One front corner of a mobile machine base holds a board 12 to 25 mm thick and passes wheel and foot loads into it. Take the board's front left corner and underside as datum. M8 screws come down at (21.5, 21.5), (27.5, 113.5) and (113.5, 27.5) mm, through a clamp plate whose 19.5 mm wide tabs reach out 6.9 mm past both edges, centred 125 mm along. A caster bracket is welded on in front, its two cheeks centred 0.7 and 72.3 mm from the side edge, from 7.6 to 41.6 mm up. It brings 920 N upward, 118 mm ahead. A hinged plate's heels strike the front 39.3 mm up, one of them 3 to 7 mm from the side edge. A levelling foot's lug is welded to the side, 26.5 mm back and 8.6 mm up. Indoor use; 5,000 a year.

The board needs a shelf below it and something upright to weld to, so this is one folded piece of 3.42 mm S355: a shelf with two walls, powder coated after welding. The walls are 45 mm high from the shelf's underside, which puts their top about 2 mm above the point where the heels strike.

A plain seam at the corner would lie right at the outer cheek, where the load comes in. The side wall therefore wraps round and runs 13.5 mm along the front, behind both cheek and heel, and the bracket bridges the 0.5 mm seam. Reliefs of 3.5 mm free the metal where the bends meet.

Slots 21 mm wide, open at the top, take the tabs at any board thickness. The screw holes are 9 mm. The shelf is cut off diagonally, and a 52 mm window removes 57 g.

The part in CadQuery (millimetres):

```python
"""Front left corner, from the inner faces of its walls and the underside of its shelf.

X runs right, Y back and Z up; the board's front left corner lies at (3.5, 3.5), its underside at z = 3.42.
"""

import math

import cadquery as cq

T = 3.42
BEND_R = T
BEND_OUT = BEND_R + T
EDGE_R = 2
SHELF_Z = 24
LEG = 153
WALL_H = 45
SLOT_FROM, SLOT_TO, SLOT_Z = 118, 139, 14
SEAM, SEAM_GAP = 14, 0.5  # one wall wraps round the corner to meet the other
RELIEF, RELIEF_R = 3.5, 3
SCREWS = [(25, 25), (31, 117), (117, 31)]
SHELF_CLIP, SHELF_HOLE, WINDOW_D, WINDOW_AT = 10, 9, 52, 57
WALL_HOLE, WALL_HOLE_AT, WALL_HOLE_Z = 6.6, 47, 23  # for a rear corner only; this front one has no such hole
WHEEL_D = 76
AXLE_Z = WHEEL_D / 2
AXLE_SQUARE = 6.8
HOUSING_L = 90
NECK_R = 0.8
SHELF = [(SEAM, BEND_R), (LEG, BEND_R), (LEG, SHELF_CLIP, EDGE_R), (SHELF_CLIP, LEG, EDGE_R), (BEND_R, LEG),
         (BEND_R, BEND_R + RELIEF), (SEAM, BEND_R + RELIEF, RELIEF_R)]
WALL_END = [(SLOT_FROM, WALL_H, EDGE_R), (SLOT_FROM, SLOT_Z, EDGE_R), (SLOT_TO, SLOT_Z, EDGE_R),
            (SLOT_TO, WALL_H, EDGE_R), (LEG, WALL_H, EDGE_R), (LEG, BEND_OUT)]
LONG_WALL = [(BEND_R + RELIEF, BEND_OUT), (BEND_R + RELIEF, BEND_OUT + RELIEF, RELIEF_R),
             (BEND_R, BEND_OUT + RELIEF), (BEND_R, WALL_H), *WALL_END]
SHORT_WALL = [(SEAM, BEND_OUT), (SEAM, WALL_H, EDGE_R), *WALL_END]
WRAP = [(BEND_R, BEND_OUT + RELIEF), (SEAM - SEAM_GAP, BEND_OUT + RELIEF, EDGE_R),
        (SEAM - SEAM_GAP, WALL_H, EDGE_R), (BEND_R, WALL_H)]


def outline(points):
    """A face through the points, with the corners rounded that have a radius."""
    corners = [p[:2] for p in points]
    face = cq.Sketch().polygon(corners + corners[:1])
    for x, y, r in (p for p in points if len(p) == 3):
        face = face.reset().vertices(cq.selectors.NearestToPointSelector((x, y, 0))).fillet(r)
    return face.reset()


def sheet(points, plane, origin=(0, 0, 0), thickness=T):
    """A flat of sheet metal that stands on the plane."""
    return cq.Workplane(plane, origin=origin).placeSketch(outline(points)).extrude(thickness)


def bend(centre, start, axis, length):
    """A right-angle bend that runs along the axis from centre, and turns about it from the direction start."""
    mid = math.sqrt(0.5)
    return (
        cq.Workplane(cq.Plane(centre, start, axis))
        .moveTo(BEND_R, 0)
        .lineTo(BEND_OUT, 0)
        .threePointArc((BEND_OUT * mid, BEND_OUT * mid), (0, BEND_OUT))
        .lineTo(0, BEND_R)
        .threePointArc((BEND_R * mid, BEND_R * mid), (BEND_R, 0))
        .close()
        .extrude(length)
    )


rear = False

body = (
    sheet(SHELF, "XY")
    .union(bend((BEND_R, LEG, BEND_OUT), (-1, 0, 0), (0, -1, 0), LEG - BEND_R - RELIEF))
    .union(sheet(LONG_WALL, "YZ", origin=(-T, 0, 0)))
    .union(bend((BEND_R, BEND_R, BEND_OUT + RELIEF), (-1, 0, 0), (0, 0, 1), WALL_H - BEND_OUT - RELIEF))
    .union(sheet(WRAP, "XZ"))
    .union(bend((SEAM, BEND_R, BEND_OUT), (0, -1, 0), (1, 0, 0), LEG - SEAM))
    .union(sheet(SHORT_WALL, "XZ"))
)
body = body.pushPoints(SCREWS).circle(SHELF_HOLE / 2).cutThruAll()
body = body.pushPoints([(WINDOW_AT, WINDOW_AT)]).circle(WINDOW_D / 2).cutThruAll()
if rear:
    body = (
        body.copyWorkplane(cq.Workplane("YZ"))
        .pushPoints([(WALL_HOLE_AT, WALL_HOLE_Z)])
        .hole(WALL_HOLE, 2 * T)
    )
    # for the square neck of an ISO 8678 M6 bolt
    neck = (
        cq.Workplane("XZ", origin=(HOUSING_L / 2, 0, AXLE_Z - SHELF_Z))
        .rect(AXLE_SQUARE, AXLE_SQUARE)
        .extrude(T)
        .edges("|Y")
        .fillet(NECK_R)
    )
    body = body.cut(neck)

result = body
```
